Decoration for the outer edge of a toy car's thick swinging arm: a pair of mock hydraulic rams in silver.

Datum: the arm's hip axis, y measured down the arm, heights from its flat back.

- The back is 12 mm wide down to y 30 and 18 mm wide from there to y 84, its edges slightly rounded. A joint between the arm's two halves runs up its middle.
- Two holes of 2.4 mm lie on that joint at y 36.5 and 79, through a wall 1.6 mm thick.
- When the arm hangs plumb, a mock engine stands 3.7 mm off the back, from y 36 downward, and its sump only 3.2 mm off, from y 72 to 83. The hinges have play, so keep at least 1.5 mm clear of both.
- Above y 12 the arm swings into the car's side; stay out of there.
- It carries no load beyond a child's handling.

Needed: 100,000 a year.

The engine decides the relief. Below y 36 nothing may stand higher than 2.2 mm, and facing the sump no higher than 1.7 mm, so the rams are low half-rounds of 1.6 mm and the collar across them is 1.5 mm. That leaves about 2.1 mm at the engine and 1.6 mm at the sump. The bulky head, 3.2 mm high, goes between y 17 and 32, above the engine and clear of the car's side.

All of it is one injection moulding in ABS, sprayed silver. A flat strip 2.2 mm wide and 1 mm thick ties the rams, collar and head together, and the back is flat, so the mould parts there and needs no slides. Two pegs of 2.3 mm and 1.8 mm length reach through the holes, and glue holds them. Lying on the middle of the back, the piece also hides much of the arm's joint. Small round studs between the rams fill the strip.

CAD program (FreeCAD, mm):

```python
"""Arm rail. The mock rams on the arm's back: y up the arm from its hip axis, so places down the arm are negative; z out from the back."""

import math
import FreeCAD as App
import Part
from FreeCAD import Vector

DRAFT = 1.0
PEG = 2.3
RAIL_PEGS = (-36.5, -79)

UP = Vector(0, 0, 1)


def inset(height):
    """How far the draft draws a side in over a height."""
    return height * math.tan(math.radians(DRAFT))


def rounded(solid, z, edge):
    """A solid with its edges at height z rounded."""
    return solid.makeFillet(edge, [e for e in solid.Edges if abs(e.CenterOfMass.z - z) < 1e-4])


def outline(points, top, edge):
    """A drafted block on a convex polygon, its points listed anticlockwise."""
    low = [Vector(x, y, 0) for x, y in points]
    high = []
    for before, p, after in zip(low[-1:] + low[:-1], low, low[1:] + low[:1]):
        a = UP.cross((p - before).normalize())
        b = UP.cross((after - p).normalize())
        high.append(p + (a + b) * (inset(top) / (1 + a.dot(b))) + UP * top)
    wires = [Part.makePolygon(ring + ring[:1]) for ring in (low, high)]
    return rounded(Part.makeLoft(wires, True, True), top, edge)


def oblong(x0, x1, y0, y1, top, edge):
    return outline([(x0, y0), (x1, y0), (x1, y1), (x0, y1)], top, edge)


def disc(x, y, d, top, edge):
    return rounded(Part.makeCone(d / 2, d / 2 - inset(top), top, Vector(x, y, 0)), top, edge)


def bar(x, y0, y1, w, top, edge):
    """A drafted bar along y with round ends, centred on y0 and y1."""
    r0 = w / 2
    r1 = r0 - inset(top)
    section = [Vector(x - r0, y0, 0), Vector(x - r1, y0, top), Vector(x + r1, y0, top), Vector(x + r0, y0, 0)]
    middle = Part.Face(Part.makePolygon(section + section[:1])).extrude(Vector(0, y1 - y0, 0))
    far = Part.makeCone(r0, r1, top, Vector(x, y1, 0), UP, 180)
    near = Part.makeCone(r0, r1, top, Vector(x, y0, 0), UP, 180).rotated(Vector(x, y0, 0), UP, 180)
    return rounded(middle.multiFuse([far, near]).removeSplitter(), top, edge)


def pad(x0, x1, y0, y1, height, r):
    """A plain block, its upright edges rounded by r."""
    box = Part.makeBox(x1 - x0, y1 - y0, height, Vector(x0, y0, 0))
    return rounded(box, height / 2, r)


def peg(x, y, length, d=PEG):
    """A peg down from z = 0, its tip rounded."""
    return rounded(Part.makeCylinder(d / 2, length, Vector(x, y, -length)), -length, 0.4)


pads = [pad(-5, 5, y - 2, y + 2, 1, 1) for y in RAIL_PEGS]
spine = Part.makeBox(2.2, 61, 1, Vector(-1.1, -79, 0))
part = spine.multiFuse(pads).removeSplitter()

# Raised details
relief = [bar(s * 4.4, a - 19, a, 2.8, 1.6, 0.9) for s in (-1, 1) for a in (-37.5, -60)]
relief += [
    oblong(-6.2, 6.2, -60, -56.5, 1.5, 0.6),
    outline([(-5, -27), (-4, -32), (4, -32), (5, -27), (3.2, -17), (-3.2, -17)], 3.2, 1.2),
    oblong(-5.4, 5.4, -35, -31, 2.4, 0.7),
]
relief += [disc(0, y, 3, 1.5, 0.4) for y in (-42, -47, -52, -64, -69, -74)]
part = part.multiFuse(relief).removeSplitter()

part = part.multiFuse([peg(0, y, 1.8) for y in RAIL_PEGS]).removeSplitter()

result = part
Part.show(result)
```
